Gloved crews press this button to release a drone's folding arm. It fits on a steel pin, 4.97 mm across, that ends 5.5 mm above a flat plate and has an M3 thread 5 mm deep in its end. The pin must travel 4 mm and no further, against a spring that rises to 17 N. Round the pin is a cover with a 21.2 mm opening, from 2 to 6 mm above the plate; the button must never drop below its rim or come out of it. It lives outdoors. Each aircraft has two, so 10,000 a year.

The button is also the pin's end stop. Its skirt reaches 1.5 mm below the pin's end, which leaves exactly 4 mm to the plate, so no separate stop is needed.

At 20 mm across it gives a gloved thumb a good target and keeps 0.6 mm of play in the opening, enough for the mark of the moulding gate to run clear. It is 6 mm high above the pin's end. At rest its skirt is 2 mm inside the opening; fully pressed, its top still stands 1.5 mm above the rim.

Glass-filled nylon takes the knocks. Underneath, a ring-shaped hollow leaves a 1.8 mm roof and walls of about 1.5 mm, or 2.5 mm where the hub surrounds the screw, which avoids a thick lump that would sink. The hub fits over the pin by 1.5 mm, and a countersunk M3 screw holds it from above.

The model, in CadQuery:

```python
"""Rear button. z = 0 is the pin's end, 5.5 above the plate."""

import cadquery as cq

M3_CLEAR, M3_SINK = 3.2, 6.72  # ISO 10642
LOCK_STROKE = 4
LOCK_PROUD = 5.5
LOCK_D = 5
BUTTON = (20, 6)  # across, high

(diameter, height), skirt = BUTTON, LOCK_STROKE - LOCK_PROUD
rim, seat = diameter / 2, LOCK_D / 2 + 0.1
hollow = [(4, skirt), (4.2, height - 1.8), (rim - 1.7, height - 1.8), (rim - 1.5, skirt)]

knob = (
    cq.Workplane("XZ")
    .polyline([(0, 0), (seat, 0), (seat, skirt), *hollow, (rim, skirt), (rim - 0.2, height), (0, height)])
    .close()
    .revolve(360, (0, 0, 0), (0, 1, 0))
)
knob = knob.edges(">Z").fillet(1.2)
knob = knob.edges(
    cq.selectors.BoxSelector((-rim, -rim, height - 1.9), (rim, rim, height - 1.7), boundingbox=True)
).fillet(0.5)
knob = knob.faces(">Z").workplane(origin=(0, 0, height)).cskHole(M3_CLEAR, M3_SINK, 90)

result = knob
```
